A small plug feeds a brake inside a motor housing, and this piece seals and steadies it in the housing's window. The outside flat is the datum, 19 mm from the shaft's axis; the window is a round-ended slot, 7 mm along the shaft and 4 mm wide, its centre 3.6 mm beside the axis, and it breaks into a 32.4 mm bore. The plug is round-ended too, 5.4 × 2.4 mm, and seats 3.8 mm below the flat. The brake, 32.2 mm across, is slid along the bore after this piece is in place. Brake dust must stay inside, at up to 90 °C. The plug is pushed and pulled by hand; 20,000 a year.

Rubber must fill the 0.8 mm between plug and window all round, and nothing may stand into the bore, because the brake slides past.

The body is 7.1 × 4.1 mm, 0.1 mm over the window, so it holds itself in place. Its hole is 5.3 × 2.3 mm, 0.1 mm under the plug. The free wall is 0.9 mm and is squeezed to 0.8 mm once the plug is in, about a tenth: enough to keep dust in and still push by hand.

The inner end is cut to the bore's 16.2 mm radius. It lines the window over its whole depth yet ends flush. That holds one way round only: the side farther from the shaft's axis is 3.8 mm deep and the nearer one 2.9 mm, while a plain flange looks the same both ways. Turned round, the grommet stands 0.9 mm into the bore. So the flange has a pip on top of its deeper side, 0.5 mm across and 0.3 mm high, which is fitted away from the axis. A flange 0.8 mm thick overlaps the flat by 0.4 mm all round, so the plug cannot push the grommet through. Only friction holds it when the plug is pulled.

It is moulded in NBR, with the mould parted at the flange.

The model, in CadQuery:

```python
"""Wire grommet. Lines the brake housing's window right through to the bore. Y runs along the shaft; z = 0 is the housing's flat."""

import cadquery as cq

FRAME = 38
HOUSING_BORE = 32.4
WINDOW_Y = 3.6
WINDOW_W = 4
WINDOW_L = 7
WINDOW_DEPTH = 4.5
GROMMET_WALL, GROMMET_GRIP = 0.8, 0.1
PIP_X, PIP_D, PIP_H = 1.8, 0.5, 0.3  # marks the deeper side, which is fitted away from the shaft's axis

plug = cq.Workplane("XY").slot2D(WINDOW_L + GROMMET_GRIP, WINDOW_W + GROMMET_GRIP, 90).extrude(-WINDOW_DEPTH)
bore = (
    cq.Workplane("XZ", origin=(-WINDOW_Y, 0, -FRAME / 2))
    .circle(HOUSING_BORE / 2)
    .extrude(WINDOW_L, both=True)
)
flange = cq.Workplane("XY").slot2D(WINDOW_L + GROMMET_WALL, WINDOW_W + GROMMET_WALL, 90).extrude(GROMMET_WALL)
pip = cq.Workplane("XY", origin=(PIP_X, 0, GROMMET_WALL)).circle(PIP_D / 2).extrude(PIP_H)
opening = (
    cq.Workplane("XY")
    .slot2D(WINDOW_L - 2 * GROMMET_WALL - GROMMET_GRIP, WINDOW_W - 2 * GROMMET_WALL - GROMMET_GRIP, 90)
    .extrude(WINDOW_DEPTH, both=True)
)

result = plug.cut(bore).union(flange).union(pip).cut(opening)
```
